The panel that closes a chair's back from behind needs padding: soft to the hand, full in the middle, thinner towards the sides. It is fixed to a 6 mm plywood board. Measure from that board's rear face, on the centre line at the waist. The face follows a 489 mm radius about a level axis behind it, for 9.5 degrees above and below the waist, and is flat beyond. The board's half-width is 244 mm at its foot, 335 below the waist, 235 at the waist and 241 at its top, 313 above; its lower edge sags 7 mm in the middle. A steel bar 60 mm wide stands 5 mm out of the board from 102 to 265 below the waist, then curves away forward. Six clip heads, 16 mm across and 1.5 high, sit 195 either side, at 280 below, 0 and 265 above. A 1 mm artificial leather cover is stretched over everything. Quantity: 20,000 a year.

I use polyurethane foam of 40 kg/m³, foamed in a closed mould whose lid has the board's curve, so it can be glued on without gaps. It has the board's outline.

The padding is 20 mm thick in the middle. Its rear face also bows sideways on a radius of about 3 m, which thins it to some 10 mm at the sides. A 7 mm radius round the rim lets the cover turn the edge without a crease.

The bar would show as a ridge, so the inner face has a recess 6 mm deep, 1 mm more than the bar stands out. That leaves 14 mm of foam over it. The recess is about 73 mm wide, with walls sloped 15 degrees for the mould. Six round pockets, 2 mm deep and about 19 mm across, clear the clip heads.

The model, in FreeCAD:

```python
"""Rear foam. x runs across, y forward, z up from the waist; the brief's datum, on the board's rear face, is at y = -11."""

import math
import FreeCAD as App
import Part
from FreeCAD import Vector

BAR_T = 12
BACK_FOLD = 9.5
BACK_KNEE = 500
BACK_BOW = 3000
BACK_SIDE = [(244, -240, 1500), (234, 0, 900), (242, 225, 1200)]
BACK_FOOT, BACK_HEAD, BACK_SAG = (244, -335), (241, 313), 8  # half width and height of the corners
REAR_CORNER, REAR_GAP, REAR_T, REAR_FOAM, REAR_EDGE = 10, 5, 6, 20, 7
BAR_WINDOW = (74, 220, -195)
BACK_PLATE_T = 4
CLIP_SPOTS = [(x, z) for x in (-195, 195) for z in (-280, 0, 265)]


def rounded(corners):
    """A polygon through (x, y, corner radius)."""
    points = [Vector(x, y, 0) for x, y, _ in corners]
    arcs = []
    for i, (_, _, radius) in enumerate(corners):
        corner = points[i]
        before = (points[i - 1] - corner).normalize()
        after = (points[(i + 1) % len(points)] - corner).normalize()
        half = before.getAngle(after) / 2
        reach = radius / math.tan(half)
        middle = corner + (before + after).normalize() * (radius / math.sin(half) - radius)
        arcs.append((corner + before * reach, middle, corner + after * reach))
    edges = []
    for i, (start, middle, end) in enumerate(arcs):
        edges.append(Part.Arc(start, middle, end).toShape())
        edges.append(Part.LineSegment(end, arcs[(i + 1) % len(arcs)][0]).toShape())
    return Part.Wire(edges)


def on_back(x, z, depth):
    """A place on the curved back, its z axis pointing forward, square to the boards."""
    limit = math.sin(math.radians(BACK_FOLD))
    slope = math.asin(max(-limit, min(limit, z / (BACK_KNEE + depth))))
    y = (BACK_KNEE + depth - z * math.sin(slope)) / math.cos(slope) - BACK_KNEE
    return App.Placement(Vector(x, y, z), App.Rotation(Vector(1, 0, 0), math.degrees(slope) - 90))


def layer(rear, front, bowed=False):
    """All that lies between two depths of the back; bowed, it also curves round the sitter."""
    c, s = math.cos(math.radians(BACK_FOLD)), math.sin(math.radians(BACK_FOLD))
    (rear_y, rear_z), (front_y, front_z) = [
        ((BACK_KNEE + depth) * c - BACK_KNEE, (BACK_KNEE + depth) * s) for depth in (rear, front)
    ]
    front_low, front_high = Vector(0, front_y, -front_z), Vector(0, front_y, front_z)
    rear_low, rear_high = Vector(0, rear_y, -rear_z), Vector(0, rear_y, rear_z)
    down, up = Vector(0, -320 * s, -320 * c), Vector(0, -320 * s, 320 * c)
    curves = [
        Part.LineSegment(front_low + down, front_low),
        Part.Arc(front_low, Vector(0, front, 0), front_high),
        Part.LineSegment(front_high, front_high + up),
        Part.LineSegment(front_high + up, rear_high + up),
        Part.LineSegment(rear_high + up, rear_high),
        Part.Arc(rear_high, Vector(0, rear, 0), rear_low),
        Part.LineSegment(rear_low, rear_low + down),
        Part.LineSegment(rear_low + down, front_low + down),
    ]
    profile = Part.Face(Part.Wire([curve.toShape() for curve in curves]))
    if bowed:
        slab = profile.revolve(Vector(0, BACK_BOW, 0), Vector(0, 0, 1), 12)
        return slab.rotated(Vector(0, BACK_BOW, 0), Vector(0, 0, 1), -6)
    return profile.translated(Vector(-300, 0, 0)).extrude(Vector(600, 0, 0))


def back_corners():
    """The outline of the rear panel, as (x, z, corner radius)."""
    side = [(*BACK_FOOT, REAR_CORNER), *BACK_SIDE, (*BACK_HEAD, REAR_CORNER)]
    middle = [(0, BACK_FOOT[1] - BACK_SAG, 2000)]
    return middle + side + [(-x, z, r) for x, z, r in side[::-1]]


def soften(part, radius):
    """Rounds the rim of the rear side."""
    rim = []
    for f in part.Faces:
        u0, u1, v0, v1 = f.ParameterRange
        if f.normalAt((u0 + u1) / 2, (v0 + v1) / 2).y < -0.8:
            for e in f.Edges:
                centre = e.CenterOfMass
                if abs(centre.x) > 100 or abs(centre.z) > 100:  # not the folds across the back
                    rim.append(e)
    return part.makeFillet(radius, rim)


face = -REAR_GAP - REAR_T
outline = Part.Face(rounded(back_corners())).translated(Vector(0, 0, -200)).extrude(Vector(0, 0, 400))
outline = outline.rotated(Vector(0, 0, 0), Vector(1, 0, 0), 90)
pad = layer(face - REAR_FOAM, 20, True).common(outline)
foam = soften(pad, REAR_EDGE).common(layer(-120, face))

# clears the clips' heads
head = Part.makeCone(9, 10.5, 4, Vector(0, 0, -4))
for x, z in CLIP_SPOTS:
    spot = on_back(x, z, 0) * App.Placement(Vector(0, 0, face + 2), App.Rotation(Vector(0, 0, 1), 90))
    foam = foam.cut(head.transformed(spot.toMatrix()))

# clears the bar
window_depth = BACK_PLATE_T + BAR_T + 2 - REAR_GAP - REAR_T
sections = []
for depth in (0, window_depth):
    inset = depth * math.tan(math.radians(15))
    w, h, r = BAR_WINDOW[0] / 2 - inset, (BAR_WINDOW[1] - 8) / 2 - inset, 10 - inset
    section = rounded([(-w, -h, r), (w, -h, r), (w, h, r), (-w, h, r)])
    sections.append(section.translated(Vector(0, 0, -depth)))
window = Part.makeLoft(sections, True, True)
foam = foam.cut(window.transformed(on_back(0, BAR_WINDOW[2], face + 1).toMatrix()))

result = foam.removeSplitter()
Part.show(result)
```
